Job: take the torque of a robot joint's gear to the next link and carry the joint's main bearing. We use 3,000 a year. Heights start at the link's face and rise into the joint.

- Link: a collar, Ø72 H6 and 9.5 high, with twelve radial M4 screws at 4.4; below the face an opening of about Ø40; a Ø3 dowel on Ø58, midway between screws.
- Gear cup: boss Ø32 × 4 standing at 6, eight M5 × 10 on Ø24, two Ø3 pins on Ø27; cup Ø51.
- Preloaded bearing: outer ring Ø76, from 13 to 21, held by an M78 × 0.75 nut 4 high. A Ø65 nut on the inner ring stands still between 9 and 13.
- Cable tube: bore Ø10, foot Ø13.035, from −1.5 to 6. Below it a rubber cable grommet for a Ø10 bore is pressed into this part's lower end.
- Housing: bore Ø84, standing still, with a lip ring 2 wide at 11 to 13.

The joint peaks at 105 N m in torque and in tilt, in grease.

Gear, bearing and link all meet here inside Ø84, so the part becomes a bell: foot below, gear on the floor, bearing in the wall. I turn it from C45. Steel expands with the bearing rings, so the preload stays when the joint warms, and it holds short threads at 105 N m.

The foot is ground to Ø71.995 h5, close enough for the link's collar to be drawn onto it. The bearing seat is ground to suit each measured ring, 0.004 tight: Ø75.996 for a ring of exactly Ø76. It ends 0.5 mm short of the ring's top, so the nut presses on the ring and not on the step.

The floor at 6 mm is too shallow for the M5 threads, so a Ø36 hub reaches 4.5 mm below the face. It also holds the cable tube's Ø13 H7 seat.

A Ø66 recess clears the standing nut by 0.5 mm all round. The rim is Ø83.4, with a groove for the lip ring. Blackening protects the rest.

The model, in build123d:

```python
"""Large output flange."""

import math
from dataclasses import dataclass
from build123d import *

LEAD = 0.4  # lead-in chamfer
CLOSE = 0.005
PITCH = {2: 0.4, 2.5: 0.45, 3: 0.5, 4: 0.7, 5: 0.8, 6: 1}
DOWEL_D = 3
DOWEL_SLIP = 3.03
DOWEL_OUT = 3.5
DOWEL_DEEP = 5
NECK_STEP = 0.2
SPIGOT_H = 3
LEDGE_T = 5
LEDGE_SKIN = 1
LINK_SCREW = 5
COLLAR_BORE = 72
COLLAR_H = 9.5
COLLAR_SCREW = 4
COLLAR_SCREW_Z = 4.4
QUARTERS = range(45, 360, 90)
CAP_SCREW_IN = 4
FLANGE_T = 4
FLANGE_PILOT_H = 1.5
FLANGE_GAP = 0.3
TUBE_FOOT = -2
BRIM_TOP = 7
CUP_LONG = 21.5
BOSS_CIRCLE = 24
BOSS_SCREW = 5
BOSS_SCREWS = range(0, 360, 45)
BOSS_THREAD = 7.3
COLLAR_THREAD = 6.1
BOSS_PIN_CIRCLE, BOSS_PINS = 27, (22.5, 202.5)  # two hardened pins add 110 N m to the 130 that the screws hold by friction
SLIM_D = 76
SLIM_INNER_LAND = 65
SLIM_OUTER_LAND = 71
SLIM_FIT = 0.004  # the bearing is preloaded (T1); its seats are ground to h5 and M5, and paired with the measured rings to be this tight
SLIM_OUTER_SEAT = SLIM_D - SLIM_FIT
NUT_H = 4
OUTER_NUT_D = 78
PROUD = 0.5
BELL_HUB, BELL_HUB_H, RUN_GAP = 36, 4.5, 0.5
SEAM_GROOVE_DEEP = 1.5
SEAM_GROOVE_W = 2
SLEEVE_STEP = 0.1
SLEEVE_T = 0.9
CAM_IN = 0.5
CAM_BITE = 3
SEAL_W = 4
BEARING_W = 4
TUBE_SEAL_W = 3
PLATE_RIM = 4.5
PLATE_WEB = 6
CARRIER_FLANGE = 12.5
CARRIER_BACK = 5.5
WINDING = 3.5
TRACK_STEP = 5.5
READER = 5
READER_H = 5
READ_GAP = 0.5
HOOD_PILOT = 1.5
HOOD_WEB = 2
HOOD_BOSS = 1.5
BOARD_T = 1.6


@dataclass(eq=False)
class Size:
    """One joint size. Heights run along the axis from the output face toward the cap; the neck points along +x."""

    name: str
    d: float  # housing
    length: float
    neck_z: float
    neck_x: float
    pilot: float
    link_circle: float
    screws: int
    circle: float
    ledge_turn: float
    carrier_turn: float
    stack_dowel_angle: float
    ratio: int
    seam_groove: float
    main_bearing: tuple  # from and to
    race: float
    gear_top: float
    cup: float
    spline_d: float
    spline_t: float
    spline_circle: float
    spline_screws: int
    spline_o_ring: float
    tube: float
    nose: float
    seal_d: float
    cam_bore: float  # the reducer's maker allows 23 in size 20 and 17 in size 14
    cam_h: float
    front: tuple  # bearings: name, bore, outside
    rear: tuple
    top: tuple
    hub: float
    stator_d: float
    stator_long: float
    rotor_d: float
    carrier_d: float
    carrier_pilot: float
    brake_d: float
    brake_h: float
    brake_circle: float
    board_circle: float

    def __post_init__(s):
        s.r = s.d / 2
        s.neck_r = s.r - NECK_STEP
        s.bore, s.ledge_bore = s.d - 6, s.carrier_d + 1
        s.rim, s.sleeve_bore = s.bore - 2 * FLANGE_GAP, s.bore + 2 * SLEEVE_STEP
        s.groove_d, s.sleeve_d, s.sleeve_z = s.rim - 2 * SEAM_GROOVE_DEEP, s.sleeve_bore + 2 * SLEEVE_T, s.seam_groove - 0.5
        step = 360 / s.screws
        s.output_angles = [k * step for k in range(s.screws)]
        s.spline_angles = [k * 360 / s.spline_screws for k in range(s.spline_screws)]
        s.ledge_angles, s.carrier_angles = [s.ledge_turn + a for a in s.output_angles], [s.carrier_turn + a for a in range(0, 360, 90)]
        s.dowel_angle = step / 2
        s.seat_d = s.link_circle + 2 * LINK_SCREW
        s.cap_circle = s.d - 2 * CAP_SCREW_IN
        s.tube_bore, s.tube_seat, s.ring_seat, s.shaft_bore = s.top[1] - 2, s.tube - 2, s.tube - 1, s.tube + 1
        s.cam_circle, s.hub_flats, s.shaft_tip = (s.nose + s.cam_bore) / 2, s.hub - 1, s.shaft_bore + 2
        s.cam_top = s.gear_top - CAM_IN
        s.cam_z, s.cam_screw = s.cam_top - s.cam_h, s.cam_h + CAM_BITE
        s.shaft_foot = s.cam_z + TUBE_SEAL_W
        s.lead_r, s.coil_room = s.brake_d / 2 + 2, s.board_circle - 3
        s.hood_bore, s.hood_circle, s.hood_boss = s.brake_d + 2, s.carrier_d - 6, s.top[2] + 2 * HOOD_BOSS
        s.board_d, s.board_bore = s.carrier_d - 1, s.top[1] + 1
        s.output_track = (s.hood_boss + READER) / 2 + 1
        s.motor_track = s.output_track + TRACK_STEP
        s.spline_z, s.plate_top, s.front_z = s.gear_top - s.spline_t, s.gear_top + PLATE_RIM, s.gear_top + SEAL_W + 1
        s.ledge = s.plate_top + CARRIER_FLANGE
        s.ledge_top = s.ledge + LEDGE_T + LEDGE_SKIN
        s.stator_z = s.gear_top + PLATE_WEB + 1
        s.stack = (s.stator_z + WINDING, s.stator_z + s.stator_long - WINDING)
        s.rear_z = s.stator_z + s.stator_long + 1
        s.back = s.rear_z + CARRIER_BACK
        s.hood_z, s.hub_z, s.brake_top = s.back - HOOD_PILOT, s.back + 0.5, s.back + s.brake_h
        s.tip_z, s.shaft_end = s.brake_top - 1.5, s.brake_top + 2.5
        s.tube_step, s.track_top = s.brake_top + 3, s.brake_top + 6
        s.top_z = s.track_top + RUN_GAP
        s.web_top, s.tube_end = s.top_z + HOOD_WEB, s.top_z + BEARING_W
        s.board_z = s.track_top + READ_GAP + READER_H
        s.board_top = s.board_z + BOARD_T
        s.bracket_x = s.board_circle / 2 * math.cos(math.radians(QUARTERS[0]))
        s.neck = Location(Plane((s.neck_x, 0, s.neck_z), x_dir=(0, 0, 1), z_dir=(1, 0, 0)))


LARGE = Size("Large", d=90, length=112.5, neck_z=60, neck_x=54, pilot=44, link_circle=58, screws=12, circle=76, ledge_turn=0, carrier_turn=45, stack_dowel_angle=165,
             ratio=120, seam_groove=11, main_bearing=(13, 21), race=66, gear_top=35, cup=50, spline_d=70, spline_t=7.5, spline_circle=62, spline_screws=16, spline_o_ring=54,
             tube=15, nose=30, seal_d=37, cam_bore=21, cam_h=13, front=("6705", 25, 32), rear=("6704", 20, 27), top=("6701", 12, 18), hub=19.5,
             stator_d=64, stator_long=22, rotor_d=38, carrier_d=69, carrier_pilot=70, brake_d=50, brake_h=13, brake_circle=43, board_circle=62)
SMALL = Size("Small", d=80, length=99.5, neck_z=54, neck_x=48, pilot=38, link_circle=50, screws=8, circle=64, ledge_turn=32.5, carrier_turn=16, stack_dowel_angle=151,
             ratio=100, seam_groove=1.2, main_bearing=(BRIM_TOP, 18), race=53, gear_top=27.5, cup=35, spline_d=50, spline_t=6, spline_circle=44, spline_screws=8, spline_o_ring=37,
             tube=12, nose=25, seal_d=32, cam_bore=16, cam_h=9, front=("6704", 20, 27), rear=("6703", 17, 23), top=("6700", 10, 15), hub=16.5,
             stator_d=50, stator_long=16, rotor_d=30, carrier_d=57, carrier_pilot=55, brake_d=40, brake_h=11, brake_circle=33, board_circle=50)
BOSS_Z = LARGE.spline_z - CUP_LONG
TUBE_SHOULDER = {LARGE: BOSS_Z, SMALL: FLANGE_T + FLANGE_PILOT_H}
FLANGE_FOOT = {LARGE: -BELL_HUB_H, SMALL: -SPIGOT_H}
HERE = Location()
STANDING = (Align.CENTER, Align.CENTER, Align.MIN)
CUT = Mode.SUBTRACT


def polar(r, angle):
    return r * math.cos(math.radians(angle)), r * math.sin(math.radians(angle))


def around(circle, angles, z=0, on=HERE):
    """Places on a circle of that diameter."""
    return [on * Pos(*polar(circle / 2, a), z) for a in angles]


def radial(r, angle, z):
    """A place on a side wall, with z pointing outward and x along the wall's axis."""
    return Location(Plane((*polar(r, angle), z), x_dir=(0, 0, 1), z_dir=(*polar(1, angle), 0)))


def chamfered(profile):
    """Corners (diameter, z) or (diameter, z, chamfer) as plain (radius, z) points."""
    corners, points = [Vector(p[0] / 2, p[1]) for p in profile], []
    for k, (p, c) in enumerate(zip(profile, corners)):
        beside = corners[k - 1], corners[(k + 1) % len(corners)]
        points += [c + (n - c).normalized() * p[2] for n in beside] if len(p) > 2 else [c]
    return [(p.X, p.Y) for p in points]


def turned(profile, mode=Mode.ADD, on=HERE):
    """Revolves a closed profile about z."""
    with BuildSketch(Plane(on * Plane.XZ.location)) as section:
        Polygon(*chamfered(profile), align=None)
    revolve(section.sketch, on.z_axis, mode=mode)


def ring(inside, outside, z0, z1, mode=Mode.ADD, on=HERE):
    turned([(inside, z0), (outside, z0), (outside, z1), (inside, z1)], mode, on)


def holes(places, d, depth):
    """Plain holes from each place along its z; a negative depth goes down."""
    with Locations(*[p * Pos(0, 0, min(depth, 0)) for p in places]):
        Cylinder(d / 2, abs(depth), align=STANDING, mode=CUT)


def tap_drill_depth(d, depth):
    return abs(depth) + 1.6 * PITCH[d]


def blind_threads(places, d, depth):
    holes(places, d, depth)
    holes(places, d - PITCH[d], math.copysign(tap_drill_depth(d, depth), depth))


def collar_screws(d, on=HERE):
    """Where a large joint's radial output screws cross that diameter; z points outward."""
    return [on * radial(d / 2, a, COLLAR_SCREW_Z) for a in LARGE.output_angles]


def output_dowel(s, z=0, on=HERE):
    return around(s.link_circle if s is LARGE else s.circle, [s.dowel_angle], z, on)


def reamed(places, d, depth):
    holes(places, d, depth)
    holes(places, round(d) - 0.2, depth + math.copysign(0.6, depth))


def tube_seat(s):
    """The bore of an output flange, from the top down."""
    return [(s.tube_seat, TUBE_SHOULDER[s], 0.3), (s.tube_seat, TUBE_FOOT), (s.tube_bore, TUBE_FOOT), (s.tube_bore, FLANGE_FOOT[s], 0.3)]


def seam_groove(s):
    ring(s.groove_d, s.bore, s.seam_groove, s.seam_groove + SEAM_GROOVE_W, CUT)


def large_flange_profile(grinding=0):
    """A bell: its foot stands in the link's collar, its floor carries the cup, and its wall the main bearing's outer ring."""
    s, foot, waist = LARGE, COLLAR_BORE - CLOSE + grinding, COLLAR_H + RUN_GAP
    seat, step, top = s.main_bearing[0], s.main_bearing[1] - PROUD, s.main_bearing[1] + NUT_H + PROUD
    nut_room, nut_floor, cup_room = SLIM_INNER_LAND + 2 * RUN_GAP, seat - NUT_H - RUN_GAP, s.cup + 3
    return [(BELL_HUB, -BELL_HUB_H, LEAD), (BELL_HUB, 0), (foot, 0, LEAD + grinding / 2), (foot, waist), (s.rim, waist, 0.3), (s.rim, top, LEAD), (OUTER_NUT_D, top, LEAD), (OUTER_NUT_D, step),
            (SLIM_OUTER_SEAT - grinding, step, 0.3 + grinding / 2), (SLIM_OUTER_SEAT - grinding, seat), (SLIM_OUTER_LAND, seat), (SLIM_OUTER_LAND, seat - RUN_GAP),
            (nut_room, seat - RUN_GAP), (nut_room, nut_floor), (cup_room, nut_floor), (cup_room, BOSS_Z), *tube_seat(s)]


with BuildPart() as part:
    turned(large_flange_profile(), on=Rot(0, 0, LARGE.dowel_angle))
    seam_groove(LARGE)
    blind_threads(around(BOSS_CIRCLE, BOSS_SCREWS, BOSS_Z), BOSS_SCREW, -BOSS_THREAD)
    reamed(around(BOSS_PIN_CIRCLE, BOSS_PINS, BOSS_Z), DOWEL_D, -DOWEL_DEEP)
    blind_threads(collar_screws(COLLAR_BORE), COLLAR_SCREW, -COLLAR_THREAD)
    reamed(output_dowel(LARGE), DOWEL_SLIP, DOWEL_OUT + 0.5)

result = part.part
```
